On a bench humanoid's stand, this piece ties the right pole to the shoulder and chest, 20 a year; measure from the pole's axis at its top end, x inboard, y forward, z up. It grips the 50 mm tube, cross-drilled 5.2 mm along x at z −16, against an outer half drawn up by ten M4 screws at y ±33, z −69 to 19 in steps of 22, and the parting also holds a rear-facing plug housing, 21.9 wide, 7.9 high and 16.9 deep, with its mouth at y −42.5, z 7; its ears, 27 across and 4 high, lie at y −33.5 to −31.5, and the plug's latch rides on top. A 44 mm square shoulder stub along x at y 5, z 86, with a 48 mm square rib at x 42 to 47, lies half in it under a cap (M4 at x 38, y ±35), twists with 8.3 N m and bends with about 8, while brackets meet it at y ±43 (M4 at x 48, z 49 and 65) and 14 mm lead ways run up at y −16 and inboard at z 14.

The piece has to clamp two things, a round tube and a square stub, and carry bending from one to the other. I print it in PLA, standing on its mouth, so that the pole's bore prints upright.

The bore is 50 mm, and the parting face stops 0.5 mm short of the pole's axis, so the screws pinch the tube before the halves meet. A 5 mm peg enters the tube's cross hole and fixes the angle.

Toward its top the body flares inboard into a collar 86 mm deep from front to back. Its top, 0.5 mm below the stub's axis, is a saddle with 0.1 mm of play to each side of the stub. A groove takes the stub's rib, so the shoulder can't pull out.

The flare is hollowed 34 mm wide. Nut pockets serve the pole screws, and melted-in M4 inserts take the cap and the brackets. Two sunk bars, one below the plug and one above it, offer places to tie the arm's lead.

The model, in CadQuery:

```python
"""Right inner socket.

Drawn from the robot's middle, with x outboard, y forward and z up: the pole's axis is at x 85 and its top end at z 604.
A place in the brief is therefore (85 - x, y, z - 604) of one here.
"""

import math
import cadquery as cq

BOTH = (1, -1)
POLE_X = 85
POLE_D = 50
POLE_TOP = 604
SHOULDER = (181, 5, 690)  # the shoulder joint's centre, on the stub's axis
SEAM = 0.5  # this part's half of the gap at the parting and under the cap
SOCKET_INNER = [(526, -35, 35, -40, 40, 2), (531, -39, 39, -43, 43, 2), (558, -47, 47, -43, 43, 2.2), (594, -62, 62, -43, 43, 2.8), (614, -68, 68, -42, 42, 3.8), (638, -69, 69, -40, 40, 5)]
PLAY = 0.2
NUT = (7, 3.2)  # M4 nylon-insert nut: across, hexagon
INSERT_D = 5  # seat of an M4 insert
CLEARANCE = 4.5


def about(size, middle=0):
    return (middle - size / 2, middle + size / 2)


POLE_HOLE, POLE_PEG_Z = 5.2, 588  # pegs in the socket's halves clock it on the pole
CHEST_Y = 43
COLLAR_X = (21.5, 58)
STUB = 44
STUB_RIB = (38, 43)
LOOP_EXIT_Z, HEAD_LEAD_Z, RISER_Y, RISER_D = 611, 618, -16, 14
ARM_SOCKET_AT = cq.Plane((POLE_X, -42.5, LOOP_EXIT_Z), (1, 0, 0), (0, -1, 0))  # the mouth of a Molex Micro-Fit 3.0 panel housing, just proud of the skin, where the arm is unplugged
ARM_SOCKET, ARM_SOCKET_EARS = (21.9, 7.9, 16.9), (27, (-11, -9))
ARM_PLUG_HIGH = 6.9
LATCH_ROOM = (8, 4.4, 7)  # wide, high over the plug, and deep: the latch lifts by 0.6 to let go, and its thumb pad stands outside
LOOP_TIES = [cq.Plane((POLE_X - 7, y, z), (1, 0, 0), (0, -1, 0)) for y, z in ((-43, 590), (-40.5, 632))]  # sunk bars, to one of which the shoulder loop is tied beside its plug
SOCKET_BOLTS = [(s * 33, 535 + 22 * k) for s in BOTH for k in range(5)]  # y, z
SOCKET_GRIP = 24
NUT_X = POLE_X + 12 - SOCKET_GRIP
CAP_BOLTS = [(47, s * 35) for s in BOTH]
BRACKET_HOLES = [(37, z) for z in (653, 669)]


def space(x, y, z, at=cq.Plane.XY()):
    """A box over three spans, as a tool."""
    middle = tuple(sum(s) / 2 for s in (x, y, z))
    return cq.Workplane(at).pushPoints([middle]).box(*(max(s) - min(s) for s in (x, y, z)))


def even(rows, count):
    """Rows at even steps, on curves that pass through the given ones and never overshoot them."""
    steps = [math.hypot(b[0] - a[0], max(abs(v - u) for u, v in zip(a[1:5], b[1:5]))) for a, b in zip(rows, rows[1:])]
    rates = [[(v - u) / h for u, v in zip(a, b)] for a, b, h in zip(rows, rows[1:], steps)]
    slopes = [rates[0], *([2 * p * q / (p + q) if p * q > 0 else 0 for p, q in zip(a, b)] for a, b in zip(rates, rates[1:])), rates[-1]]
    out = []
    for i in range(count):
        s, k = i * sum(steps) / (count - 1), 0
        while k < len(steps) - 1 and s > steps[k]:
            s, k = s - steps[k], k + 1
        t, h = s / steps[k], steps[k]
        out.append([(1 + 2 * t) * (1 - t) ** 2 * a + t * (1 - t) ** 2 * h * p + t * t * (3 - 2 * t) * b + t * t * (t - 1) * h * q
                    for a, b, p, q in zip(rows[k], rows[k + 1], slopes[k], slopes[k + 1])])
    return out


def section(z, x0, x1, y0, y1, full):
    points, count = [], 20
    for k in range(count):
        turn = (k + 7) * math.tau / count
        c, s = math.cos(turn), math.sin(turn)
        reach = (abs(c) ** full + abs(s) ** full) ** (-1 / full)
        points.append(cq.Vector((x0 + x1 + (x1 - x0) * reach * c) / 2, (y0 + y1 + (y1 - y0) * reach * s) / 2, z))
    return cq.Wire.assembleEdges([cq.Edge.makeSpline(points, periodic=True, parameters=list(range(count + 1)))])


def skin(rows, count=14):
    """A smooth solid through the rows."""
    return cq.Workplane(obj=cq.Solid.makeLoft([section(*r) for r in even(rows, count)]))


def shoulder_stub(play=0):
    """The square stub by which the collar clamps a shoulder housing, with a rib against pulling out."""
    _, y, z = SHOULDER
    stub = space((COLLAR_X[0], COLLAR_X[1] + 2), about(STUB + 2 * play, y), about(STUB, z)).edges("|X").fillet(8)
    rib = space((STUB_RIB[0] - play, STUB_RIB[1] + play), about(STUB + 4 + 4 * play, y), about(STUB + 4 + 4 * play, z)).edges("|X").fillet(10)
    return stub.union(rib)


def socket_inside(body):
    r = POLE_D / 2
    nut_d = 2 * (NUT[0] + PLAY) / math.sqrt(3)
    well_r = nut_d / 2 + PLAY / 2

    # where a nut's well leaves the skin at a flat angle, a cross hole takes off its knife edge
    for y, z in SOCKET_BOLTS:
        side = 1 if y > 0 else -1
        edge_y = y + side * well_r
        line = cq.Edge.makeLine(cq.Vector(POLE_X, edge_y, z), cq.Vector(0, edge_y, z))
        mouth = min(v.X for v in line.intersect(body.val()).Vertices())
        body = body.cut(cq.Workplane("XZ", origin=(mouth, y, z)).circle(min(1.7 * well_r, 7) / 2).extrude(-side * 3 * well_r))

    # the arm's socket: the housing, its two ears and the latch
    (w, h, deep), (span, ears) = ARM_SOCKET, ARM_SOCKET_EARS
    body = (
        body
        .cut(space(about(w + 2 * PLAY), about(h + 2 * PLAY), (-deep - 8, 8), ARM_SOCKET_AT))
        .cut(space(about(span + 2 * PLAY), about(4 + 2 * PLAY), (ears[0] - PLAY, ears[1] + PLAY), ARM_SOCKET_AT))
        .cut(space(about(LATCH_ROOM[0]), (0, ARM_PLUG_HIGH / 2 + LATCH_ROOM[1]), (-LATCH_ROOM[2], 8), ARM_SOCKET_AT))
    )

    # the pole's bore and peg
    bore = (
        cq.Workplane("XZ", origin=(POLE_X, 0, 0))
        .polyline([(0, 520), (r + 1, 520), (r + 1, 526), (r, 527), (r, POLE_TOP), (r - 3, POLE_TOP), (r - 3, 630), (0, 630)])
        .close()
        .revolve(360, (0, 0), (0, 1))
    )
    peg = (
        cq.Workplane("YZ", origin=(POLE_X - r - 1, 0, POLE_PEG_Z))
        .circle(POLE_HOLE / 2 - PLAY / 2)
        .extrude(4)
        .faces(">X")
        .chamfer(0.5)
    )
    riser = cq.Workplane("XY", origin=(POLE_X, RISER_Y, 620)).circle(RISER_D / 2).extrude(25)
    body = body.cut(bore).union(peg).cut(riser)

    # clearance holes, nut pockets and the wells behind them
    nut_deep = NUT[1] + 0.5
    places = [(z, y) for y, z in SOCKET_BOLTS]
    seat = cq.Workplane(cq.Plane((NUT_X, 0, 0), (0, 0, 1), (-1, 0, 0))).pushPoints(places)
    well = cq.Workplane(cq.Plane((NUT_X - nut_deep, 0, 0), (0, 0, 1), (-1, 0, 0))).pushPoints(places)
    return (
        body
        .cut(seat.circle(CLEARANCE / 2).extrude(-SOCKET_GRIP, combine=False))
        .cut(seat.polygon(6, nut_d).extrude(nut_deep, combine=False))
        .cut(well.circle(well_r).extrude(61))
    )


def make_right_inner_socket():
    # the collar grows out of the flare
    collar = cq.Workplane().placeSketch(*(
        cq.Sketch().rect(COLLAR_X[1] - inner, 2 * half).vertices().fillet(7)
        .moved(cq.Location(cq.Vector((inner + COLLAR_X[1]) / 2, 0, z)))
        for z, inner, half in ((596, 30, 24), (636, 10, CHEST_Y), (SHOULDER[2] - SEAM, 10, CHEST_Y))
    )).loft(ruled=True)
    body = (
        collar
        .union(skin(SOCKET_INNER).translate((POLE_X, 0, 0)))
        .intersect(space((COLLAR_X[0], POLE_X - SEAM), (-1000, 1000), (-1000, 1000)))
        .cut(shoulder_stub(PLAY / 2))
    )

    # hollow of the flare
    flare = (
        cq.Workplane("XZ")
        .polyline([(POLE_X, 629), (28, 629), (30, 596), (47, 560), (56, 560), (56, 608), (POLE_X, 608)])
        .close()
        .extrude(17, both=True)
    )
    # way of the head's lead
    lead = space((0, POLE_X), about(14), about(14, HEAD_LEAD_Z)).edges("|X").fillet(5)
    body = socket_inside(body.cut(flare).cut(lead))

    for place in LOOP_TIES:
        bar = space(about(3), about(20), (-2, 3), place)
        body = body.cut(space(about(7), about(4), (-3.6, 2), place).cut(bar))

    # insert seats for the cap, the back and the chest
    cap = cq.Workplane("XY", origin=(0, 0, SHOULDER[2] - SEAM)).pushPoints(CAP_BOLTS).circle(INSERT_D / 2).extrude(-8)
    back = cq.Workplane("XZ", origin=(0, -CHEST_Y, 0)).pushPoints(BRACKET_HOLES).circle(INSERT_D / 2).extrude(-7.5)
    chest = cq.Workplane("XZ", origin=(0, CHEST_Y, 0)).pushPoints(BRACKET_HOLES).circle(INSERT_D / 2).extrude(7.5)
    return body.cut(cap).cut(back).cut(chest)


result = make_right_inner_socket()
```
